Each of the two AAA cells in a pocket meter stands on a coil spring at the bottom of a plastic tube. This part carries the spring and takes the current to the circuit board beside the tube. Dimensions are in mm from the cell's axis.

- Tube: 10.8 bore with a flat floor. The part goes in from the front, with its spring already fixed to it, through a window 5.4 wide.
- Spring: 3.6 outside diameter, on the axis, pressing down with 3.5 N.
- Board: back face 6.7 in front of the axis, 1.0 thick. A plated hole, 1.3 across, lies level with the tube's floor, its centre 0.15 above it.
- Only the electrical connection may touch the board.
- Current 8 mA, in a sealed housing at 0 to 50 °C.
- 60,000 a year, two in each meter.

The board's hole lies level with the tube's floor, so the part can stay flat: one blank from 0.3 mm strip, with no bend. Brass takes solder well at both joints, and nickel plating keeps it from tarnishing.

The plate is 5 mm wide, which passes the 5.4 mm window with 0.2 mm to spare on each side and gives the 3.6 mm spring a full seat. It reaches 2.5 mm behind the cell's axis. The spring's 3.5 N presses it onto the floor, so the solder joint on the board does not have to carry that load.

Towards the board the plate ends 0.5 mm short of the back face. Only a leg 1 mm wide goes on. Across its corners the leg measures √(1² + 0.3²) = 1.04 mm, so it enters the 1.3 mm hole freely. It stands 1 mm out of the far side, enough for a solder fillet.

The part in build123d (millimetres):

```python
"""Cell contact."""

from build123d import *

TUBE_D = 13.4
STRIP = 0.3
CONTACT_W = 5
CONTACT_CLEAR = 0.5
LEG_W = 1
LEG_L = 2
FROM_BASE = (Align.CENTER, Align.MIN)


def contact_outline():
    with BuildSketch() as outline:
        # the plate stops short of the board; only its leg reaches it
        with Locations((0, CONTACT_CLEAR - TUBE_D / 2)):
            RectangleRounded(CONTACT_W, (TUBE_D + CONTACT_W) / 2 - CONTACT_CLEAR, 1, align=FROM_BASE)
        with Locations((0, -TUBE_D / 2)):
            RectangleRounded(LEG_W, 2 * LEG_L, 0.3)
    return outline.sketch


with BuildPart() as contact:
    extrude(contact_outline(), amount=STRIP)

result = contact.part
```
